This body houses a double-acting air cylinder and carries a small scissors head; 2,000 are needed a year. From its rear face forwards it takes a 22 × 1 mm bore circlip, a cover (21.8 mm flange, 19.94 mm nose, ending at 11 mm) and an 18 mm long piston group with 10 mm stroke in a 20 mm bore; both bore seals measure about 20.6 mm before they enter it. The piston group is slimmer at its ends, to let the air in: 18 mm or less across over the rear 3 mm, and over the front 2.2 mm a chamfer from 19.6 mm and a 14 mm bumper. At the front come a 9 × 12 mm bush for the 8 mm rod, an 11.5 × 2.6 mm rod seal and the head's 11.44 × 1.5 mm pilot. The head uses two M5 screws 30 mm apart, and hosts may use the same pattern at the rear. Other hosts pass two M5 screws through, 16 mm apart and 9 mm behind the front, either way across, with heads sunk in one broad face. It needs two M5 air ports on one side and slots for 4 mm reed switches. Proof pressure is 1.5 MPa; room is 45 × 40 × 75 mm.

The switch slots run the full length, so I extrude the section in 6063-T6 and get all four without milling. It is 40 × 26 mm. The bore wall is 3 mm at the broad faces, so proof pressure gives 1.5 × 10 / 3 = 5 MPa.

Cover, piston group and stroke put the bore's end at 39 mm. Bush, seal and pilot bring the length to 56 mm. The front end stays solid, so only the rear needs a cover.

The rear seat is 22 mm across, which lets the 20.6 mm seals pass the circlip groove untouched. A 15° lead-in from 21 mm then squeezes them into the bore.

The cross holes leave 0.75 mm beside the bush seat. They are drilled first, and the bore and seats are finished last in one set-up. They also break into the slots near the front, so switches enter from the rear. Drillings of 1.5 mm join the ports to the bore at 13 and 38 mm, just inside each end of the piston's travel.

The part in CadQuery (millimetres):

```python
"""Cylinder body."""

import math
import cadquery as cq

LEAD = 0.3  # lead-in chamfers and broken edges
DRILL_POINT = 140
PITCH = {3: 0.5, 4: 0.7, 5: 0.8, 6: 1}  # ISO metric coarse
CLEARANCE = {3: 3.4, 4: 4.5, 5: 5.5}  # ISO 273, medium
BODY_W, BODY_D, BODY_L, BODY_R = 40, 26, 56, 0.4
GROOVE_X, GROOVE_Y = 11.5, 10.8
GROOVE_D, GROOVE_MOUTH = 4.2, 3.3  # C-slots for 4 mm round reed switches
MOUNT_M, MOUNT_PITCH, MOUNT_Z = 5, 16, BODY_L - 9  # M5 mounting screws, through either pair of faces
MOUNT_BORE_D, MOUNT_BORE_DEPTH = 9.5, 8  # for ISO 4762 M5 heads
END_M, END_PITCH = 5, 30  # M5 mounting threads in both ends
END_THREAD, END_DRILL = 9, 10.5
PORT_M = 5  # M5 x 0.8 air ports, for push-in fittings
PORTS = [(-4.5, 13), (4.5, 38)]  # y, z: the rear port opens the blades, the front port cuts
PORT_THREAD, PORT_DRILL = 5, 6.5
PASSAGE_D, PASSAGE_DEPTH = 1.5, 12.5  # from each port to the bore
BORE = 20
BORE_END = 39
BORE_LEAD, BORE_LEAD_ANGLE, BORE_LEAD_R = 0.5, 15, 2  # lead-in to ISO 3601-2 for piston seal and O-ring, rounded into the bore
SEAT_D, SEAT_DEPTH = 22, 4.7  # for the cover's flange; both seals pass it and the circlip's groove untouched
CLIP_Z, CLIP_GROOVE_D, CLIP_GROOVE_W = 1.5, 23, 1.1  # groove to DIN 472
ROD_HOLE, BUSH_SEAT_L = 8.3, 12.1
GLAND_D, GLAND_W = 11.5, 2.8  # the rod seal's pocket, which the base block's pilot closes
PILOT_L = 1.5  # centres the base block on the rod and backs the whole heel of the rod seal
BUSH_D = 9
BORE_LEAD_L = BORE_LEAD / math.tan(math.radians(BORE_LEAD_ANGLE))
GLAND_Z = BODY_L - PILOT_L - GLAND_W


def point_length(d, angle=DRILL_POINT):
    """Length of a drill's point."""
    return d / 2 / math.tan(math.radians(angle / 2))


def tapped_hole(m, thread, drill):
    """A blind tapped hole with its mouth chamfer and drill point, down from z = 0."""
    core = m - PITCH[m]
    return (
        cq.Workplane("XZ")
        .polyline([
            (0, 0),
            (m / 2 + LEAD, 0),
            (m / 2, -LEAD),
            (m / 2, -thread),
            (core / 2, -thread),
            (core / 2, -drill),
            (0, -drill - point_length(core)),
        ])
        .close()
        .revolve(360, (0, 0), (0, 1))
    )


def switch_grooves():
    """Two switch grooves in each broad face."""
    return (
        cq.Workplane("XY")
        .rarray(2 * GROOVE_X, 2 * GROOVE_Y, 2, 2)
        .circle(GROOVE_D / 2)
        .extrude(BODY_L)
        .rarray(2 * GROOVE_X, BODY_D, 2, 2)
        .rect(GROOVE_MOUTH, BODY_D - 2 * GROOVE_Y)
        .extrude(BODY_L)
    )


def stepped_bore():
    """Everything on the rod's axis, from the rear face to the front."""
    return (
        cq.Workplane("XZ")
        .polyline([
            (0, 0),
            # Cover seat with the circlip's groove
            (SEAT_D / 2 + LEAD, 0),
            (SEAT_D / 2, LEAD),
            (SEAT_D / 2, CLIP_Z),
            (CLIP_GROOVE_D / 2, CLIP_Z),
            (CLIP_GROOVE_D / 2, CLIP_Z + CLIP_GROOVE_W),
            (SEAT_D / 2, CLIP_Z + CLIP_GROOVE_W),
            (SEAT_D / 2, SEAT_DEPTH),
            # The seals' lead-in to the bore
            (BORE / 2 + BORE_LEAD, SEAT_DEPTH),
            (BORE / 2, SEAT_DEPTH + BORE_LEAD_L),
            (BORE / 2, BORE_END),
            # Bush seat and rod hole
            (BUSH_D / 2 + LEAD, BORE_END),
            (BUSH_D / 2, BORE_END + LEAD),
            (BUSH_D / 2, BORE_END + BUSH_SEAT_L),
            (ROD_HOLE / 2, BORE_END + BUSH_SEAT_L),
            (ROD_HOLE / 2, GLAND_Z),
            # The pocket for the rod seal and the base block's pilot
            (GLAND_D / 2, GLAND_Z),
            (GLAND_D / 2, BODY_L - LEAD),
            (GLAND_D / 2 + LEAD, BODY_L),
            (0, BODY_L),
        ])
        .close()
        .revolve(360, (0, 0), (0, 1))
        .edges(cq.selectors.NearestToPointSelector((0, 0, SEAT_DEPTH + BORE_LEAD_L)))
        .fillet(BORE_LEAD_R)
    )


end_hole, port = tapped_hole(END_M, END_THREAD, END_DRILL), tapped_hole(PORT_M, PORT_THREAD, PORT_DRILL)
body = (
    cq.Workplane("XY")
    .box(BODY_W, BODY_D, BODY_L, centered=(True, True, False))
    .edges("|Z")
    .fillet(BODY_R)
    .faces("<Z or >Z")
    .edges()
    .chamfer(LEAD)
    .cut(switch_grooves())
    .cut(stepped_bore())
)

# Mounting threads in both ends
for x in (-END_PITCH / 2, END_PITCH / 2):
    body = body.cut(end_hole.translate((x, 0, BODY_L)))
    body = body.cut(end_hole.rotate((0, 0, 0), (1, 0, 0), 180).translate((x, 0, 0)))

# Mounting holes through the broad and the narrow faces
body = (
    body.copyWorkplane(cq.Workplane("XZ", origin=(0, -BODY_D / 2, MOUNT_Z)))
    .rarray(MOUNT_PITCH, 1, 2, 1)
    .cboreHole(CLEARANCE[MOUNT_M], MOUNT_BORE_D, MOUNT_BORE_DEPTH, BODY_D)
    .copyWorkplane(cq.Workplane("YZ", origin=(BODY_W / 2, 0, MOUNT_Z)))
    .rarray(MOUNT_PITCH, 1, 2, 1)
    .hole(CLEARANCE[MOUNT_M], BODY_W)
)

# Air ports, each drilled through to its end of the bore
for y, z in PORTS:
    body = body.cut(port.rotate((0, 0, 0), (0, 1, 0), 90).translate((BODY_W / 2, y, z)))
body = (
    body.copyWorkplane(cq.Workplane("YZ", origin=(BODY_W / 2, 0, 0)))
    .pushPoints(PORTS)
    .hole(PASSAGE_D, PASSAGE_DEPTH)
)

result = body
```
